A lithium cell for indoor storage banks needs an open-topped container for its electrodes and carbonate electrolyte, leak-tight for ten years at 0 to 45 °C and light, because fitters load cells by hand; 2,000,000 are needed a year. The edge of a laser-welded lid rests on it 203.2 mm above its underside, with a plug 1.2 mm deep made to suit the mouth, and inside stands an insert of 170.6 x 66.2 mm on a flat 168 x 66 mm spacer, swelling in use to about 69 mm across. Outside there is 173.7 x 71.7 mm, less insulating film of 0.32 mm on each narrow face and 0.1 mm on each broad one; end plates press the broad faces with 3 kN, and gas in a failed cell may reach 0.8 MPa once, when the walls may bulge but not leak.

Every millimetre of seam can leak in ten years, so I deep-draw the can and leave only the lid's rim to weld, 483 mm. A folded box would add a floor seam and an upright one, 1,169 mm in all. The metal is aluminium 3003; steel of the same thickness would add 0.39 kg (77 cm3 x 5.1 g/cm3).

The film leaves 173.06 x 71.5 mm outside. Walls and floor are both 0.7 mm, as I don't count on ironing, so the room inside is 171.66 x 70.1 mm and holds the swollen insert. Drawing asks for straight walls and rounded edges: 3.5 mm at the upright corners and 2.2 mm round the floor. Inside, that leaves a flat of 168.66 x 67.1 mm for the spacer.

The clamp gives 3,000 / (171.66 x 202.5) = 0.09 MPa. The thin wall bows until it rests on the insert. This, and the bulging at 0.8 MPa, are to be tested.

CAD program (OpenSCAD, mm):

```openscad
// Can.

$fn = 96;

LENGTH = 173.7;
WIDTH = 71.7;
SHOULDER = 204.5;
FILM = 0.1;  // bare
LAYER = 0.11;  // with its adhesive
PATCH_T = 0.3;
CAN_L = LENGTH - 2 * FILM - 4 * LAYER;
CAN_W = WIDTH - 2 * FILM;
CORNER_R = 3.5;
FLOOR_R = 2.2;
WALL = 0.7;
LID_T = 2;
STEP_H = 1.2;
LID_TOP = SHOULDER - PATCH_T - FILM;
LID_Z = LID_TOP - LID_T;
CAN_H = LID_Z + STEP_H - FILM;
EPS = 0.01;

// One upright corner of the can, rounded into the floor.
module corner(grow, top) {
    r = FLOOR_R + grow;
    rotate_extrude()
        polygon(concat(
            [[0, -grow]],
            [for (a = [-90 : 360 / $fn : 0])
                [CORNER_R - FLOOR_R + r * cos(a), FLOOR_R + r * sin(a)]],
            [[CORNER_R + grow, top], [0, top]]
        ));
}

// The can as a solid up to top, its walls and floor moved out by grow.
module tub(grow, top) {
    hull()
        for (x = [-1, 1], y = [-1, 1])
            translate([x * (CAN_L / 2 - CORNER_R), y * (CAN_W / 2 - CORNER_R), 0])
                corner(grow, top);
}

difference() {  // walls not ironed, so as thick as the floor
    tub(0, CAN_H);
    tub(-WALL, CAN_H + EPS);
}
```
